Design the upper support for a vertical lead screw and its two guide shafts, in a pump built 300 times a year. Measure from the screw axis and the block's underside; x runs to the rear.

The screw's top bearing is a 626 (6 × 19 × 6 mm). It starts 0.5 mm above the underside and must float along the axis, since the screw is held at its lower end. The shafts are 12 h6, at x = -7.5, y = ±19.5, and must be locked. An upright plate meets the block at x = -19.5, with M4 screws at y = ±10.5 and 3 mm dowels at ±27, all 4.5 mm up.

An encoder sits on top, with M3 screws at x = ±15.5. A photosensor sits behind, on a face at x = 19.5, with M3 screws at y = ±9.5, 4.5 mm up. The drive nut's 35 mm flange, with flats 24 mm apart in y and four 6 mm counterbores in its face, stops against the underside with up to 250 N.

Bearing, shafts and stop must share one piece, so that their positions come from one set-up. I mill it from aluminium 6061-T6, 9 mm thick.

The 19 mm bearing seat is reamed from below, 7 mm deep. The 6 mm bearing therefore has 0.5 mm free at each end and can follow the screw's growth. A 12 mm hole continues through the 2 mm left above it and passes the journal to the encoder.

The shaft holes are reamed 12 mm right through, with a lead-in at both ends, and an M4 set screw from each side locks a shaft. The front is 62 mm wide for shafts and dowels. Behind them the block narrows to 30 mm, which is enough for the sensor. Its screws are tapped 6.5 mm deep into the rear face.

The underside round the seat stays flat as the nut's stop. At 250 N on some 330 mm² the pressure is under 1 MPa.

CAD program (FreeCAD, mm):

```python
"""Top block."""

import math
import FreeCAD as App
import Part
from FreeCAD import Vector

THREAD_PITCH = {2: 0.4, 3: 0.5, 4: 0.7, 6.35: 25.4 / 28, 8: 1, 12: 6}  # 12: the lead screw's lead
TAP_DRILL = {2: 1.6, 3: 2.5, 4: 3.3, 6.35: 5.5}
DOWEL_DEPTH = 6
DOWEL_SEAT_D = 2.98  # the side that a dowel is pressed into
LEAD_IN, PILOT_RUN = 0.4, 0.6
SCREW_X = 32.5
PLATE_T = 3
SPINE_T, CORE_W = 10, 62
SMALL_THREAD_L = 6.5
BLOCK_FRONT = PLATE_T + SPINE_T - SCREW_X
BLOCK_SCREW_Y, BLOCK_DOWEL_Y, BLOCK_THREAD_L = (-10.5, 10.5), (-27, 27), 8.5
TOP_BEARING = (6, 19, 6)
SHAFT_D = 12
SHAFTS = [(-7.5, y) for y in (-19.5, 19.5)]
TOP_BLOCK_T, TOP_BLOCK_REAR, TOP_BLOCK_TAIL_W, TOP_SEAT_DEPTH, TOP_RELIEF_D = 9, 19.5, 30, 7, 12
SENSOR_SCREW_Y = (-9.5, 9.5)
ENCODER_SCREWS = [(-15.5, 0), (15.5, 0)]


def mirrored(half):
    """A closed outline of (x, y, radius) corners, from its half at -y."""
    return [*half, *((x, -y, r) for x, y, r in reversed(half))]


TOP_BLOCK_OUTLINE = mirrored([(BLOCK_FRONT, -CORE_W / 2, 0), (-1.5, -CORE_W / 2, 2), (4.5, -TOP_BLOCK_TAIL_W / 2, 6), (TOP_BLOCK_REAR, -TOP_BLOCK_TAIL_W / 2, 1)])


def prism(corners, height):
    """A solid from (x, y, radius) corners, anticlockwise."""
    points = [Vector(x, y, 0) for x, y, radius in corners]
    solid = Part.Face(Part.makePolygon(points + points[:1])).extrude(Vector(0, 0, height))
    for x, y, radius in corners:
        if radius:
            middle = Vector(x, y, height / 2)
            solid = solid.makeFillet(radius, [e for e in solid.Edges if e.CenterOfMass.distanceToPoint(middle) < 1e-4])
    return solid


def drill_depth(thread, depth):
    return round(depth + 1.5 * THREAD_PITCH[thread] + 0.05, 1)


def pilot(d):
    """The drill that goes before a reamer."""
    return round(d - 0.2, 1)


def drilled(points, way, d, depth):
    """Cutters for holes that are drilled at these points along a direction."""
    return [Part.makeCylinder(d / 2, depth, Vector(*p), way) for p in points]


def tapped(points, way, thread, depth):
    """Blind tapped holes, with the tap drill's run-out."""
    return drilled(points, way, thread, depth) + drilled(points, way, TAP_DRILL[thread], drill_depth(thread, depth))


def lead_ins(points, way, d):
    return [Part.makeCone(d / 2 + LEAD_IN, d / 2, LEAD_IN, Vector(*p), way) for p in points]


def reamed(points, way, d, depth, blind=False):
    """H7 holes with a lead-in; a blind one's pilot hole goes a little further."""
    tools = drilled(points, way, d, depth) + lead_ins(points, way, d)
    if blind:
        tools += drilled(points, way, pilot(d), depth + PILOT_RUN)
    return tools


X = Vector(1, 0, 0)
Z = Vector(0, 0, 1)


def block_fixings(thickness):
    """Seats for the guide shafts with a set screw each, and holes for the screws and dowels to the upright plate."""
    tools = reamed([(x, y, thickness) for x, y in SHAFTS], -Z, SHAFT_D, thickness)
    for x, y in SHAFTS:
        tools += drilled([(x, math.copysign(CORE_W / 2, y), thickness / 2)], Vector(0, -y, 0), 4, CORE_W / 2 - abs(y))  # M4
    tools += tapped([(BLOCK_FRONT, y, thickness / 2) for y in BLOCK_SCREW_Y], X, 4, BLOCK_THREAD_L)
    tools += reamed([(BLOCK_FRONT, y, thickness / 2) for y in BLOCK_DOWEL_Y], X, DOWEL_SEAT_D, DOWEL_DEPTH, blind=True)
    return tools


block = prism(TOP_BLOCK_OUTLINE, TOP_BLOCK_T)
holes = reamed([(0, 0)], Z, TOP_BEARING[1], TOP_SEAT_DEPTH)
holes += drilled([(0, 0)], Z, TOP_RELIEF_D, TOP_BLOCK_T)
holes += drilled(ENCODER_SCREWS, Z, 3, TOP_BLOCK_T)  # M3
holes += tapped([(TOP_BLOCK_REAR, y, TOP_BLOCK_T / 2) for y in SENSOR_SCREW_Y], -X, 3, SMALL_THREAD_L)
holes += block_fixings(TOP_BLOCK_T)
holes += lead_ins(SHAFTS, Z, SHAFT_D)
for hole in holes:
    block = block.cut(hole)

result = block.removeSplitter()
Part.show(result)
```
